We need the piece that ties a robot's stand to a concrete floor. A square steel tube, 200 x 200 mm with 8 mm walls, stands upright in its middle and is welded on all round with a 6 mm fillet. The robot above can swing to any side. In its worst crash it tips the stand with 5 kN m, in any direction. The floor takes M16 anchors, drilled through the piece once it is in position. Fitters work round it on their knees, and it is painted together with the tube. It travels in a crate 800 mm wide. Volume is 300 a year.

The tipping moment sets the spread of the anchors. The plate is 600 mm square with eight 18 mm holes, a pair near each corner, at 265 and 200 mm from the centre lines. The worst case is across the corners: 5 kN m x 0.329 m / 0.441 m² = 3.7 kN on an anchor, light work for an M16.

Thickness follows from bending at the tube's face. The anchors on one side make about 1.45 kN m there. If only the tube's own 200 mm of width carried it, 16 mm of plate would see 170 MPa, under the 235 MPa of S235. That steel also welds without preheating at this thickness.

Laser cutting gives outline and holes in one pass with no tooling. The corners have a 20 mm radius, and the upper edges are broken 0.3 mm for hands and paint.

The part in OpenSCAD (millimetres):

```openscad
// Floor plate.

$fn = 96;
eps = 0.01;

BROKEN = 0.3;  // chamfer on the cut edges that a hand meets

PLATE = 16;
FLOOR_SIZE = 600;
FLOOR_R = 20;
ANCHOR_D = 18;

function corners(a, b) = [for (s = [[1, 1], [-1, 1], [-1, -1], [1, -1]]) [s[0] * a / 2, s[1] * b / 2]];

ANCHORS = concat(corners(530, 400), corners(400, 530));

// Round hole down through a plate from z = 0; `lead` chamfers the mouth.
module bore(d, depth, lead) {
    rotate_extrude()
        polygon([
            [0, -depth - eps],
            [d / 2, -depth - eps],
            [d / 2, -lead],
            [d / 2 + lead + eps, eps],
            [0, eps]
        ]);
}

// Square plate with rounded corners and a chamfer around its top.
module blank(size, r, thickness, lead) {
    hull()
        for (p = corners(size - 2 * r, size - 2 * r))
            translate(p) {
                cylinder(r = r, h = thickness - lead);
                cylinder(r = r - lead, h = thickness);
            }
}

difference() {
    blank(FLOOR_SIZE, FLOOR_R, PLATE, BROKEN);
    for (p = ANCHORS)
        translate([p[0], p[1], PLATE])
            bore(ANCHOR_D, PLATE, BROKEN);
}
```
